A satellite antenna on a spraying drone needs a mast that lifts it clear of the nose. The mast screws into an M6 thread, 11 mm deep, in a flat aluminium face, the datum. The face ends 4.6 mm behind the thread's axis and 7 mm inboard of it. A plastic cap stands on it 38 mm above that face; the cap is 38 mm across at its foot with a 2 mm wall, narrows to 28 mm over 64 mm, and is glued on. Inside the cap, the antenna, 23 mm across, has a male M6 thread 8 mm long and seats 44 mm above the datum. Its thin lead has a plug that needs a 4.5 mm passage out of the cap. People will knock it: allow 50 N at the cap's top. Rain and chemicals reach it, and 600 are needed a year.

Everything but the lead's passage is round about one axis, so the post is turned from 6061-T6, drilled once and anodised.

A 16 mm column stands on the face, with a 10 mm long M6 stud below it. A 50 N knock acts 102 mm up and makes 5.1 N m. From the front, it tips the column over the face's rear edge, only 4.6 mm from the axis. That pulls the stud with 1,110 N, or 67 MPa in its 4.6 mm relief, a quarter of the yield strength of 6061-T6.

The column flares to a 38 mm rim that carries the cap's wall. A 6 mm lip inside the cap centres it with 0.05 mm all round for glue, and tapers as the cap does. The antenna screws into the lip's top.

The lead's hole is centred 13.8 mm off the axis. It comes out through the sloping underside of the flare, where rain doesn't fall in. At 13.2 mm, the seated antenna would cover 0.55 mm of the hole and leave 3.95 mm for a plug that needs 4.5 mm. At 13.8 mm, the hole clears the antenna by 0.05 mm and leaves 0.4 mm of the lip outside it.

CAD program (build123d, mm):

```python
"""Antenna post."""

from build123d import *

PITCH = {3: 0.5, 4: 0.7, 5: 0.8, 6: 1, 8: 1.25}
POST_H = 38
CAP_H = 64
CAP_D = (38, 28)
Z = Vector(0, 0, 1)
CUT = Mode.SUBTRACT


def outline(corners):
    """A sketch through corners (x, y) or (x, y, radius)."""
    area = sum(a[0] * b[1] - a[1] * b[0] for a, b in zip(corners, [*corners[1:], corners[0]]))
    with BuildSketch(mode=Mode.PRIVATE) as sketch:
        Polygon(*[tuple(p[:2]) for p in (corners if area > 0 else corners[::-1])], align=None)
        for p in corners:
            if len(p) > 2 and p[2]:
                fillet(sketch.vertices().sort_by_distance((p[0], p[1], 0))[0], p[2])
    return sketch.sketch


def turned(profile, mode=Mode.ADD):
    """Revolves corners (radius, z) about Z."""
    revolve(Plane.XZ * outline(profile), Axis.Z, mode=mode)


def rods(points, way, d, length, mode=Mode.ADD):
    add([Solid.make_cylinder(d / 2, length, Plane(Vector(p), z_dir=way)) for p in points], mode=mode)


def holes(points, way, d, depth):
    rods(points, way, d, depth, CUT)


def blind_threads(points, way, d, depth):
    """Tapped holes, drilled three pitches deeper than the thread."""
    holes(points, way, d, depth)
    holes(points, way, round(d - PITCH[d] + 0.01, 1), depth + 3 * PITCH[d])


POST_LIP, COAX_R, COAX_HOLE = 6, 13.8, 4.5  # the hole passes an MMCX plug beside the seated antenna

r, taper = CAP_D[0] / 2 - 2.05, (CAP_D[0] - CAP_D[1]) / 2 / CAP_H
with BuildPart() as post:
    turned([(0, -10), (2.4, -10), (3, -9.4), (3, -2), (2.3, -2), (2.3, 0), (8, 0), (8, POST_H - 14), (CAP_D[0] / 2, POST_H - 2), (CAP_D[0] / 2, POST_H), (r, POST_H), (r - taper * POST_LIP, POST_H + POST_LIP), (0, POST_H + POST_LIP)])
    blind_threads([(0, 0, POST_H + POST_LIP)], -Z, 6, 10)
    holes([(0, -COAX_R, POST_H + POST_LIP)], -Z, COAX_HOLE, 18)

result = post.part
```
